Design the panel that closes one side of the slot in a surgical arm's foot, where the lower link swings. All sizes run from the shoulder axis and the arm's middle plane. The link is 72 mm wide, with a round end of 58 mm radius, and swings between 106° and 146° from straight ahead. A drum on the link fills the space from 41 to 59 mm off the plane. With its scale it is 98 mm across, and it must pass through the panel along the axis at assembly. The steel cheek behind has its face at 60 mm, with M3 threads 56 mm back and 22 mm up, and 88 mm back and 1 mm down. The foot's cover is cut out 62.8 mm from the axis, and a front apron ends 65.3 mm below it. The panel sees wiping but no load; 50 a year.

The panel has to fit between a moving link and a drum only 5 mm apart, and to meet a curved outer skin. Printed PA12 gives that shape without a tool.

Its flat wall lies from 37 to 40 mm off the plane: 1 mm clear of the link and 1 mm clear of the drum. A rim 3 mm thick runs from it along the edge of the slot, 59.5 mm from the axis on its inside. The link's round end clears it by 1.5 mm. The rim's outside stops 0.3 mm short of the cover's cut-out, and its edge follows the foot's skin.

A 100 mm hole lets drum and scale through with 1 mm all round. Two 8 mm posts, 20 mm long, bridge the room beside the drum to the cheek. Their M3 screws are countersunk, so no head stands in the link's way. The panel ends 65 mm below the axis, just above the apron.

The model, in CadQuery:

```python
"""Far fork liner.

X runs straight ahead and Y up from the floor. The shoulder axis stands at X 108, Y 123; the arm's middle plane is Z = 0, and the panel lies on its -Z side.
"""

import math
import cadquery as cq

SHOULDER = (108, 123)  # axis 2: out from axis 1, up from the floor
LINK_LEAN = 34
WALL, GAP = 3, 1
FOOT_ROWS = [(1.5, -123, 123, 123, 2), (20, -123, 127, 123, 2), (50, -123, 144, 121, 2.05), (80, -117, 163, 114, 2.2), (100, -101, 171, 106, 2.55),
             (122, -65, 174, 96, 2.85), (144, -25, 170, 87, 3), (164, 13, 159, 76, 3.2), (178, 47, 144, 61, 3.2), (186, 74, 129, 42, 3), (189, 87, 119, 30, 3)]
FOOT_NOTCH, FOOT_NOTCH_R, FOOT_NOTCH_SLANT = [(125, 46), (146, -20), (260, -20), (260, 139)], 8, 25  # under the far cheek's nose; it runs back toward the far side
FOOT_GROOVE = 116  # floor of the groove down the foot's front
LINK_H = 58
LINK_W = 36
CLEAR = 3.4  # ISO 273
SUNK = 6.72  # ISO 10642: head
OVERRUN = 2
CHEEK = 60  # inner face of the fork
LINER_SCREWS, APRON_TOP = [(52, 145), (20, 122)], 58
SHOULDER_DRUM = 96


def polar(r, angle, about=(0, 0)):
    return about[0] + r * math.cos(math.radians(angle)), about[1] + r * math.sin(math.radians(angle))


def oblong(x0, x1, y0, y1, z0, z1):
    return cq.Workplane("XY", origin=(x0, y0, z0)).box(x1 - x0, y1 - y0, z1 - z0, centered=False)


def fan(r, first, last, about, z0, z1):
    """What a tongue of radius r sweeps while its link turns from one direction to the other."""
    return (
        cq.Workplane("XY", origin=(0, 0, z0))
        .polyline([about, polar(300, first, about), polar(300, last, about)])
        .close()
        .offset2D(r)
        .extrude(z1 - z0)
    )


def even(rows, count):
    """Rows at even steps, on curves that pass through the given ones and never overshoot them."""
    steps = [math.hypot(b[0] - a[0], max(abs(v - u) for u, v in zip(a[1:4], b[1:4]))) for a, b in zip(rows, rows[1:])]
    rates = [[(v - u) / h for u, v in zip(a, b)] for a, b, h in zip(rows, rows[1:], steps)]
    slopes = [rates[0], *([2 * p * q / (p + q) if p * q > 0 else 0 for p, q in zip(a, b)] for a, b in zip(rates, rates[1:])), rates[-1]]
    out = []
    for i in range(count):
        s, k = i * sum(steps) / (count - 1), 0
        while k < len(steps) - 1 and s > steps[k]:
            s, k = s - steps[k], k + 1
        t, h = s / steps[k], steps[k]
        out.append([(1 + 2 * t) * (1 - t) ** 2 * a + t * (1 - t) ** 2 * h * p + t * t * (3 - 2 * t) * b + t * t * (t - 1) * h * q
                    for a, b, p, q in zip(rows[k], rows[k + 1], slopes[k], slopes[k + 1])])
    return out


def arch(y, x0, x1, high, fullness, foot):
    """Half a section across Y: from x0 to x1 at z = foot, rising to z = high. Fullness 2 is an ellipse."""
    turns = [k * math.pi / 400 for k in range(401)]
    fine = [cq.Vector((x0 + x1) / 2 - (x1 - x0) / 2 * math.copysign(abs(math.cos(t)) ** (2 / fullness), math.cos(t)), y,
                      foot + (high - foot) * round(math.sin(t), 12) ** (2 / fullness)) for t in turns]
    run = [0]
    for a, b in zip(fine, fine[1:]):
        run.append(run[-1] + (b - a).Length)
    points = [fine[0]]
    for k in range(1, 12):
        s = run[-1] * k / 12
        i = max(j for j, length in enumerate(run) if length <= s)
        points.append(fine[i] + (fine[i + 1] - fine[i]) * ((s - run[i]) / (run[i + 1] - run[i])))
    points.append(fine[-1])
    ways = [cq.Vector(0, 0, way * run[-1] / 12) for way in (1, -1)]
    return cq.Wire.assembleEdges([
        cq.Edge.makeSpline(points, tangents=ways, parameters=list(range(13)), scale=False),
        cq.Edge.makeLine(points[-1], points[0]),
    ])


def sections(rows, wall=0, count=24):
    """The sections of a half body; with wall, those of the room inside it, which runs 1 past the parting and the open ends."""
    rows = even(rows, count)
    if wall:
        near = [(rows[max(k - 1, 0)], rows[min(k + 1, count - 1)]) for k in range(count)]
        rows = [[r[0], *(r[i] + way * wall * math.hypot(1, (b[i] - a[i]) / (b[0] - a[0])) for i, way in ((1, 1), (2, -1), (3, -1))), r[4]] for r, (a, b) in zip(rows, near)]
        rows[0][0] -= 1
        rows[-1][0] += 1
        rows = [r for r in rows if r[2] - r[1] > 4]
    return [arch(*r, -1 if wall else 0) for r in rows]


def foot_body(wall=0):
    body = cq.Workplane(obj=cq.Solid.makeLoft(sections(FOOT_ROWS, wall, 20)))
    depth, back = polar(1, FOOT_NOTCH_SLANT)
    way = cq.Vector(-back, 0, depth)
    notch = (
        cq.Workplane("XY", origin=cq.Vector(0, 0, LINK_W + GAP) - way * 110)
        .polyline(FOOT_NOTCH)
        .close()
        .offset2D(FOOT_NOTCH_R + wall)
        .val()
    )
    return body.cut(cq.Workplane(obj=cq.Solid.extrudeLinear(cq.Face.makeFromWires(notch), way * 220)))


def foot_slot(z0, z1, wall=0):
    """The way of the lower link between the foot's cheeks, and the groove below it."""
    return fan(LINK_H + 1.5 * GAP + wall, 35, 180 - LINK_LEAN + OVERRUN, SHOULDER, z0, z1).union(
        oblong(FOOT_GROOVE - wall, 220, -5, 150, z0, z1)
    )


cheek = LINK_W + GAP

part = (
    foot_body(WALL + 1)
    .intersect(foot_slot(cheek - 2, cheek + WALL, WALL))
    .union(foot_body().intersect(foot_slot(-5, cheek - 0.3, WALL)))
    .cut(foot_slot(-5, cheek))
    .cut(cq.Workplane("XY").center(*SHOULDER).circle((SHOULDER_DRUM + 4) / 2).extrude(50))
    .union(cq.Workplane("XY", origin=(0, 0, cheek + WALL)).pushPoints(LINER_SCREWS).circle(4).extrude(CHEEK - cheek - WALL))
    .cut(oblong(0, 230, -10, APRON_TOP, -5, 50))
)

result = (
    part.mirror("XY")
    .copyWorkplane(cq.Workplane("XY", origin=(0, 0, -cheek)))
    .pushPoints(LINER_SCREWS)
    .cskHole(CLEAR, SUNK, 90, depth=CHEEK - cheek)
)
```
